A 35 g camera on a robot's mast tilts from 30° down to 60° up, held between two of these parts, one on each end of a small servo's output axis. From that axis and the servo's middle plane, the horn faces lie 21.5 mm out, each with eight M2 threads on a 16 mm circle, the case reaches 18 mm out, and the camera's flat back lies 93 mm ahead with M2.5 threads 8 mm to either side of the middle plane and 7 mm above and below the axis. The servo can stall at 1.5 N m if the camera is caught, and twenty parts are needed a year.

A leg on the horn and a flange behind the camera make an L, so one fold in 2 mm 5052 is enough. It is laser-cut, folded and anodised. The two sides take the same part, turned over.

The leg is 25 mm wide and stays 3.5 mm clear of the servo's case. It carries the full ring of eight holes and an 8 mm hole at the axis. Its rear corners, behind the axis, are rounded to 10.5 mm so that they sweep less room.

If the camera is caught, 1.5 N m means 16 N at 93 mm. At the first lightening hole that bends the leg with 1.15 N m, or about 6 MPa even if one link takes it all. Three 10 mm holes can therefore come out of the leg.

The flange stops 0.5 mm short of the middle plane. The two links thus leave a 1 mm gap and cannot push each other off the horns. Two screws hold each to the camera.

The model, in build123d:

```python
"""Camera link. The origin is on the output axis, x, in the servo's middle plane; z points ahead to the camera, and y runs up and down."""

import math
from functools import cache
from typing import NamedTuple
from build123d import *

CLEAR = {2: 2.4, 2.5: 2.9, 3: 3.4, 4: 4.5, 5: 5.5, 6: 6.6}


class Servo(NamedTuple):
    """A bus servo about its output axis x, standing along z, with the brackets that it takes."""

    width: float
    top: float
    bottom: float
    flange: float  # half the depth over the mounting flanges
    face: float  # half the depth over the gear case
    horn: float  # half the depth over horn and idler
    horn_d: float
    ring: float  # radius of the horn's screws
    screw: float
    holes: tuple  # flange holes, so far from the axis toward -z; not used here
    stand: float  # from the underside of a mounting bracket to the axis; not used here
    reach: float  # from the axis to the flange's outer face, on which the camera's back lies
    yoke_w: float


CAMERA_SERVO = Servo(32, 12.5, 39, 16, 18, 21.5, 21, 8, 2, (8, 16, 24, 30), 48, 93, 25)
SHEET = 2
CENTRE_HOLE = 8
LINK_HOLES, LINK_HOLE_D, LINK_R, LINK_BOLT = (22, 44.5, 67), 10, 4, (8, 7)


def polar(radius, count, start=0):
    return [(radius * math.cos(a), radius * math.sin(a)) for a in (math.radians(start + 360 * k / count) for k in range(count))]


def corners(length, width, x=0, y=0):
    return [(x + i * length / 2, y + j * width / 2) for i in (-1, 1) for j in (-1, 1)]


def drill(plane, points, d, depth=None):
    with Locations(*[plane.location * Pos(*p) for p in points]):
        Hole(d / 2, depth)


def folded(plane, points, thickness, radius):
    """The section of a bent sheet, from the corners of its middle line and the inside radius."""
    with BuildSketch(plane) as section:
        with BuildLine():
            FilletPolyline(*points, radius=radius + thickness / 2)
        trace(line_width=thickness)
    return section.sketch


def horn_bracket(servo, end, radius):
    """A leg on the horn, folded over at the servo's reach; end is the rest of its middle line."""
    leg, top, half = servo.horn + SHEET / 2, servo.reach - SHEET / 2, servo.yoke_w / 2
    with BuildPart() as bracket:
        extrude(folded(Plane.XZ, [(leg, -half), (leg, top), *end], SHEET, radius), half, both=True)
        fillet(bracket.edges().filter_by(Axis.X).group_by(Axis.Z)[0], half - 2)
        drill(Plane.YZ, polar(servo.ring, 8), CLEAR[servo.screw])
        drill(Plane.YZ, [(0, 0)], CENTRE_HOLE)
    return bracket.part


CAMERA_BOLTS = corners(2 * LINK_BOLT[0], 2 * LINK_BOLT[1])


@cache
def make_camera_link():
    with BuildPart() as link:
        add(horn_bracket(CAMERA_SERVO, [(0.5, CAMERA_SERVO.reach - SHEET / 2)], LINK_R))
        drill(Plane.XY.offset(CAMERA_SERVO.reach), CAMERA_BOLTS[2:], CLEAR[2.5], SHEET)
        drill(Plane.YZ, [(0, z) for z in LINK_HOLES], LINK_HOLE_D)
    return link.part


result = make_camera_link()
```
